A cleaning robot's beam rests on wheels. At each end of the beam, one plate joins two wheel forks to the two rails above. Datum: z = 0 at the rails' underside, x = 0 midway between the rails, y = 0 over the wheels' middle.

- Rails: 20 wide at x = ±178.5, from y = -56 toward +y. Slots along their middle take M5 nuts. A plate across the rails' ends closes the space at y = -56.
- Forks hang below, out to x = ±180. M5 screws enter them from above at x = ±105 and ±150, y = ±25.
- On one end of the beam, an M5 bolt holds a guide bracket on each side at y = -16, z = -21. Its spacer ends at x = ±190, and nobody can hold a nut behind it.
- Two 4 mm leads pass up at x = ±60, y = -40.
- Load: 200 N upward at each wheel, x = ±135.
- Outdoors; 400 a year.

The wheels push the plate up against the rails, so the rail screws mainly locate it. Each wheel acts 43.5 mm inside its rail: 200 N gives 8.7 N m. In 4 mm sheet that is about 33 MPa at the weakest line, through a 12 mm lead hole. Aluminium 5052 takes this easily, and it can be laser-cut, bent and powder coated.

Both ends turn down 30 mm. These legs stiffen the plate and put a face at x = ±190 for the bracket's spacer. Their 6.4 mm holes take clinch nuts, so the bolt needs no second spanner.

A rail screw can't sit beside a leg: its 10 mm washer would reach x = 183.5, and the bend begins at 181. So two flat ears run on past the legs to y = 90, with the screws at y = 76. Slots 6 mm wide part the ears from the bends. The lead holes take rubber grommets. Cut edges are broken by 0.2.

The part in build123d (millimetres):

```python
"""End carriage plate."""

from functools import cache
from build123d import *

MODULE_L = 2278
SEAM = 20  # between the two rows of solar modules that the beam spans
TABLE = 2 * MODULE_L + SEAM
MID = TABLE / 2
CLEAR = {3: 3.4, 4: 4.5, 5: 5.5, 6: 6.6, 8: 9, 10: 10.5}
CLINCH_HOLE = {4: 5.4, 5: 6.4, 6: 8.7}
EDGE_BREAK = 0.2  # on the cut edges, brushed by hand, as the plate is too large to tumble
WIDTH = 380
SKIN = 1.5
CORNER_GAP = 0.2
PROFILE = 20
RAIL_X = WIDTH / 2 - SKIN - PROFILE / 2
RAIL_OUT = RAIL_X + PROFILE / 2
RAIL_Z = 165
RAIL_BOTTOM = RAIL_Z - PROFILE
STATION_PITCH, HANGER_W = 2250, 112
STATIONS = [MID + k * STATION_PITCH for k in (-1, 0, 1)]
WHEEL_X = 135
CARRIAGE_T, CARRIAGE_R, CARRIAGE_LEG = 4, 5, 30
EAR_Y, EAR_W, EAR_L, RELIEF = 76, 28, 40, 6  # ears under the rails
FLANGE_HOLE_Y, FLANGE_HOLE_Z = -16, 124
HANGER_SCREWS = [(x, y) for x in (-30, 15) for y in (-25, 25)]  # outward from the axle
GROMMET_X, GROMMET_Y, GROMMET_HOLE = 60, -2, 12


def folded(plane, thickness, radius, *corners):
    """The section of a bent sheet, through the corners of its middle line."""
    points = [Vector(corner) for corner in corners]
    lefts = [Vector(0, 0, 1).cross(end - start).normalized() for start, end in zip(points, points[1:])]
    mitres = [(a + b) * (thickness / 2 / (1 + a.dot(b))) for a, b in zip(lefts[:1] + lefts, lefts + lefts[-1:])]
    with BuildSketch(plane) as section:
        Polygon(*[point - mitre for point, mitre in zip(points, mitres)], *[point + mitre for point, mitre in zip(points, mitres)][::-1], align=None)
        for point, mitre, before, after in zip(points[1:], mitres[1:], lefts, lefts[1:]):
            inward = mitre if before.cross(after).Z > 0 else -mitre
            fillet(section.vertices().sort_by_distance(point + inward)[0], radius)
            fillet(section.vertices().sort_by_distance(point - inward)[0], radius + thickness)
    return section.sketch


def cut_edges(builder, thickness):
    """The straight edges along the narrow faces that the laser leaves on a sheet, but not those inside a closed corner."""
    def is_open(face, edge):
        beyond = (edge @ 0.5 - face.center()).normalized() + face.normal_at()
        return edge.length > 2 * thickness + 0.01 and not builder.part.is_inside(edge @ 0.5 + beyond * 2 * CORNER_GAP)

    narrow = [face for face in builder.faces().filter_by(GeomType.PLANE) if face.area < thickness * face.outer_wire().length / 2
              and any(abs(edge.length - thickness) < 0.01 for edge in face.edges())]
    return list(dict.fromkeys(edge for face in narrow for edge in face.edges().filter_by(GeomType.LINE) if is_open(face, edge)))


def carriage_plate(ears):
    """Lies under both rails, top at z = 0; its turned-down ends stiffen it."""
    x, flat = (WIDTH - CARRIAGE_T) / 2, WIDTH / 2 - CARRIAGE_T - CARRIAGE_R
    with BuildPart() as plate:
        extrude(folded(Plane.XZ, CARRIAGE_T, CARRIAGE_R, (-x, -CARRIAGE_LEG), (-x, -CARRIAGE_T / 2), (x, -CARRIAGE_T / 2), (x, -CARRIAGE_LEG)),
                amount=HANGER_W / 2, both=True)
        with BuildSketch():
            for side in (-1, 1):
                for end in ears:
                    with Locations((side * (RAIL_OUT - EAR_L / 2), end * (EAR_Y + EAR_W / 2 - EAR_L / 2))):
                        RectangleRounded(EAR_L, EAR_L, CARRIAGE_T)
                    with Locations((side * RAIL_OUT, end * (HANGER_W / 2 - RELIEF))):
                        Rectangle(2 * (RAIL_OUT - flat), 2 * RELIEF, mode=Mode.SUBTRACT)
        extrude(amount=-CARRIAGE_T)
        with BuildSketch():
            with Locations(*[(side * RAIL_OUT, end * (HANGER_W + RELIEF) / 2) for side in (-1, 1) for end in ears]):
                SlotCenterToCenter(2 * (RAIL_OUT - flat), RELIEF)  # bend reliefs
            with Locations(*[(side * RAIL_X, end * EAR_Y) for side in (-1, 1) for end in ears],
                           *[(side * (WHEEL_X + u), v) for side in (-1, 1) for u, v in HANGER_SCREWS]):
                Circle(CLEAR[5] / 2)
        extrude(amount=-CARRIAGE_T, mode=Mode.SUBTRACT)
        with Locations(Plane((0, FLANGE_HOLE_Y, FLANGE_HOLE_Z - RAIL_BOTTOM), z_dir=(1, 0, 0))):
            Hole(CLINCH_HOLE[5] / 2)
    return plate.part


@cache
def make_end_carriage_plate(brushed=True):
    with BuildPart() as plate:
        add(carriage_plate([1]))
        with Locations(*[(side * GROMMET_X, GROMMET_Y - STATIONS[0]) for side in (-1, 1)]):
            Hole(GROMMET_HOLE / 2)
        if brushed:
            chamfer(cut_edges(plate, CARRIAGE_T), EDGE_BREAK)
    return plate.part


result = make_end_carriage_plate()
```
